- Closes the rear of a cylindrical joint drive and carries the second bearing of the fork that swings about it.
- Distances run outward from the shoulder on the drive's case, which is 35 mm across:
  - male thread M33 x 0.5, 1.3 to 4.6; plain pilot 31.76 mm, 5.2 to 8.5
  - circuit board, 29.6 across, with parts up to 9.4
  - connector, 6 x 4 mm, on the axis, its pins ending at 12.6
  - flanged bearing, bore 10, from 14.2 to 18.2; the fork begins at 15.0
  - on 80 of the year's 360, a plate that steadies the drive's end: bore 11.0 round the stub, from 11.0 to 13.7
- A soft cable plug, barrel 7.8 mm, comes in along the axis. Its 8.6 mm bead must catch behind an edge at 9.6.
- Side load at the bearing: 150 N.
- Must open for repair. Indoor use.
- Volume: 360 a year.

Bearing and plug want the same axis, so the bearing's stub is hollow. A 7.6 mm bore grips the plug, and its inner edge, near 9.6 mm from the shoulder, catches the bead. The 9.98 mm journal leaves a 1.2 mm wall; the bearing slides on and is bonded, so no press force passes through its balls.

A thread centres poorly. A 31.8 mm bore on the case's pilot therefore sets the stub true, while the mouth seats on the shoulder. All these diameters are turned from 6061 bar.

Behind the journal an 11 mm collar fits the steadying plate's bore and stiffens the stub: 150 N at 5.3 mm gives 8 MPa at its root. The floor, 1.3 mm thick so that it clears the board's parts, bends more than the stub does, and a side-load test must prove it. Four flat-bottomed 2.2 mm holes in the rim, 1 mm deep and 7.2 mm from the shoulder, take a hook spanner with a 2 mm pin, ground to 0.9 mm. Holes in the floor would go right through, and the board's parts begin 1.5 mm below the cap's face; in the rim, 0.6 mm of wall and the case's pilot stand behind the pin. Where the steadying plate is fitted, it would also hide holes in the floor, and the bonded bearing holds it on. The rim stays within reach: with the plug out and the plate and fork unscrewed, the cap turns in both and brings them away with it, its bearing still in place. Each of the two is also pressed on a bearing at its other end, and must be warmed there and eased off in step with the cap.

CAD program (CadQuery, mm):

```python
"""Idler cap. Its hollow stub carries the idler bearing, and the module's plug goes in through it.

The case's shoulder lies at z = -30, and outward is -z."""

import cadquery as cq

LEAD_IN = 0.3
SLIP, CLOSE = 0.04, 0.02  # play on the diameter, taken on the shaft
END_PLAY = 0.1
DRIVE_D, DRIVE_L = 35, 41
IDLER_BEARING = (10, 15, 4)  # F6700
IDLER_JOURNAL = IDLER_BEARING[0] - CLOSE  # the bearing slides on and is bonded where its housing puts it, so that no press goes through its balls
CAP_THREAD = 33
CAP_JOINT = -30
CAP_THREAD_END = -35
RELIEF_W = 0.9
CAP_PILOT, CASE_BACK = 31.8, -38.5
CAP_ROOM_D = 29.6
CAP_WALL = 1.3
PLUG_HOLE = 7.6
SPANNER_HOLE, SPANNER_SINK, SPANNER_Z = 2.2, 1, -37.2  # blind and flat-bottomed, in the rim, for a hook spanner's pin
STUB_COLLAR_D, STUB_COLLAR_L = 11, 3.2
IDLER_Z = -DRIVE_L - STUB_COLLAR_L  # the idler bearing's flanged face
X, Y, Z = cq.Vector(1, 0, 0), cq.Vector(0, 1, 0), cq.Vector(0, 0, 1)

C = LEAD_IN
CAP_BACK = END_PLAY - DRIVE_L
CAP_FLOOR = CAP_BACK + CAP_WALL
CAP_CUP = [  # its mouth seats on the case's shoulder and its bore on the case's pilot; it touches nothing inside
    (PLUG_HOLE, CAP_FLOOR), (CAP_ROOM_D, CAP_FLOOR), (CAP_ROOM_D, CASE_BACK - 0.3), (CAP_PILOT, CASE_BACK - 0.3), (CAP_PILOT, CAP_THREAD_END - RELIEF_W),
    (CAP_THREAD + 0.2, CAP_THREAD_END - RELIEF_W), (CAP_THREAD + 0.2, CAP_THREAD_END), (CAP_THREAD, CAP_THREAD_END), (CAP_THREAD, CAP_JOINT),
    (DRIVE_D, CAP_JOINT), (DRIVE_D, CAP_BACK + 2), (DRIVE_D - 4, CAP_BACK),
]
STUB_END = IDLER_Z - IDLER_BEARING[2]
IDLER_CAP_PROFILE = [
    *CAP_CUP, (STUB_COLLAR_D - SLIP, CAP_BACK), (STUB_COLLAR_D - SLIP, IDLER_Z + END_PLAY), (IDLER_JOURNAL, IDLER_Z + END_PLAY),
    (IDLER_JOURNAL, STUB_END + C), (IDLER_JOURNAL - 2 * C, STUB_END), (PLUG_HOLE + 2 * C, STUB_END), (PLUG_HOLE, STUB_END + C),
]

cup = (
    cq.Workplane("XZ")
    .polyline([(d / 2, z) for d, z in IDLER_CAP_PROFILE])
    .close()
    .revolve(360, (0, 0), (0, 1))
)
for way in (X, Y, -X, -Y):
    rim = cq.Plane(origin=way * (DRIVE_D / 2) + Z * SPANNER_Z, xDir=Z, normal=way)
    cup = cup.copyWorkplane(cq.Workplane(rim)).circle(SPANNER_HOLE / 2).cutBlind(-SPANNER_SINK)

result = cup
```
